Design the thumb control that makes an electronic pipette fill when pressed at its upper end and dispense at its lower end. Sizes are from its pivot pin's axis.
- Pin: 2 mm across, 12 mm long, lying in two forks 8.6 mm apart. The forks open toward the circuit board, whose face is 2.5 mm below the axis, and leave 0.2 mm of play above the pin.
- Two switches, 9 mm up and down from the pin, with their buttons' tops level with the axis. They click at 5 N after 0.3 mm.
- Cover face: crowned across at 120 mm radius, its middle 7 mm above the axis from 13 mm up the handle; below that it curves outward at 60 mm radius. Under the control it is sunk 0.7 mm. A slot 4 × 21.8 mm leads through, within a rim 6.6 × 24 mm that is sunk only 0.2 mm.
- Softkeys either side, 12.4 mm from the centreline, between 2.8 and 12.8 mm up.
- The thumb must feel which end it is on.
- Used all day in gloves, wiped with ethanol; 6,000 a year.

A 0.3 mm click leaves little room for flexing, so the control is one stiff moulding in polycarbonate, which also bears wiping while lightly stressed.

Under the plate a blade 19.3 mm long rests on both switches. At 9 mm from the pin, 2° of tilt gives the 0.3 mm. A thumb farther out first lifts the pin through its 0.2 mm of play, which makes 3.2° in all. A thumb 11 mm out needs 5 × 9 / 11 = 4.1 N.

Between the switches a round hub, 4.94 mm across, stands on the board with 0.03 mm to spare. The forks are open below, so without the hub the pin would sink and the blade would press both switches. The pin is bonded into a 2.1 mm hole, formed by two side cores.

The plate is 28.2 mm wide at the bottom and 20.6 mm between the softkeys. Its underside follows the cover 0.3 mm above the face, which with the sunk area leaves 1 mm for the ends to swing. A raised roll across the lower half tells the thumb where it is.

The rim round the slot would lie only 0.5 mm under a plain plate. At 3.2° the plate closes about 0.7 mm toward the rim's lower end, so it would ground there after about 0.2 of the switch's 0.3 mm, and dispensing might not click. Toward the upper end it closes 0.46 mm, and the 0.04 mm left is less than mouldings vary. The plate's underside is therefore relieved by 0.4 mm beside and beyond the blade, over 7.6 × 25 mm, which is 0.5 mm more than the rim all round. That keeps 0.2 mm clear at the lower end and 0.4 mm at the upper. The plate's own lower edge, beyond the relief, closes about 0.92 mm of its 1 mm. The 0.08 mm left there is little too, so the dispense click must be tried on the first mouldings, and that edge relieved as well if it grounds. The plate is about 0.8 mm thick at its thinnest, above the pin, where the blade backs it.

CAD program (CadQuery, mm):

```python
"""Rocker. A dished plate with a thumb roll. Its blade rests on two switches, and its hub on the board between them.
X runs across, Y (v) up the handle and Z (w) outward, with w = 0 on the middle of the cover face. The pin's axis lies at v = -30, w = -7."""

from math import cos, radians, sin, sqrt
import cadquery as cq

DRAFT = 0.6
GLUE_GAP = 0.1
CROWN_R = 120
BEND_V = -17
BEND_R = 60
BEND_ARC = 31
BEZEL_W = -3
ROCKER_V = -30
ROCKER_ARM = 9
PIN_D = 2
ROCKER_EDGE = [(14.3, -14.8), (13.5, -6), (10.3, -1.5), (10.3, 13.3)]  # x, and v from the pivot
ROCKER_ROWS = [(-15, 1.6, 0.9), (-24, 1.9, 1.3), (-31, 3.6, 2.5), (-36.5, 7.4, 4.5), (-41, 9.2, 6.2), (-46, 8.8, 7.9)]  # v, and w in the middle and at the sides
BOARD_W = -9.5
SWITCH_H = 2.5
PIVOT_W = BOARD_W + SWITCH_H


def mirrored(half):
    return [*half, *[(-x, y) for x, y in reversed(half)]]


def over_deck(drop=0.0):
    """The room over the crowned cover face, which runs straight down the handle and then curves outward."""
    bend = radians(BEND_ARC)
    path = (
        cq.Workplane("YZ")
        .moveTo(90, 0)
        .lineTo(BEND_V, 0)
        .tangentArcPoint((-BEND_R * sin(bend), BEND_R * (1 - cos(bend))))
        .line(-35 * cos(bend), 35 * sin(bend))
    )
    side = sqrt(CROWN_R**2 - 30**2) - CROWN_R
    return (
        cq.Workplane("XZ", origin=(0, 90, -drop))
        .moveTo(-30, side)
        .threePointArc((0, 0), (30, side))
        .lineTo(30, 40)
        .lineTo(-30, 40)
        .close()
        .sweep(path)
    )


def rocker_outline():
    return (
        cq.Workplane("XY", origin=(0, 0, -12))
        .polyline(mirrored([(x, ROCKER_V + v) for x, v in ROCKER_EDGE]))
        .close()
        .extrude(24)
        .edges("|Z")
        .fillet(2)
    )


hub = SWITCH_H - 0.03

sections = [
    cq.Workplane("YZ", origin=(x, 0, 0))
    .spline([(row[0], row[column]) for row in ROCKER_ROWS])
    .lineTo(ROCKER_ROWS[-1][0], BEZEL_W)
    .lineTo(ROCKER_ROWS[0][0], BEZEL_W)
    .close()
    .val()
    for x, column in ((-15, 2), (0, 1), (15, 2))
]
rocker = (
    cq.Workplane(obj=cq.Solid.makeLoft(sections))
    .intersect(rocker_outline())
    .faces(">Z")
    .edges()
    .fillet(0.7)
    .intersect(over_deck(-0.3))
)

# Lets the tilted plate clear the rim round the cover's slot
relief = (
    cq.Workplane("XY", origin=(0, ROCKER_V, BEZEL_W))
    .rect(7.6, 25)
    .extrude(12)
    .cut(over_deck(-0.7))
)

ribs = cq.Workplane("XY", origin=(0, ROCKER_V, 6))
stem = (
    ribs.rect(1.6, 2 * ROCKER_ARM + 1.6)
    .extrude(PIVOT_W - 6, taper=DRAFT)
    .union(
        cq.Workplane("XY", origin=(0, ROCKER_V, 6))
        .rect(3.6, 2 * hub + 0.3)
        .extrude(PIVOT_W - 6, taper=DRAFT)
    )
    .union(cq.Workplane("YZ", origin=(-1.6, ROCKER_V, PIVOT_W)).circle(hub).extrude(3.2))
    .cut(over_deck(-0.9))
)
pin = cq.Workplane("YZ", origin=(-3, ROCKER_V, PIVOT_W)).circle((PIN_D + GLUE_GAP) / 2).extrude(6)

result = rocker.cut(relief).union(stem).cut(pin)
```
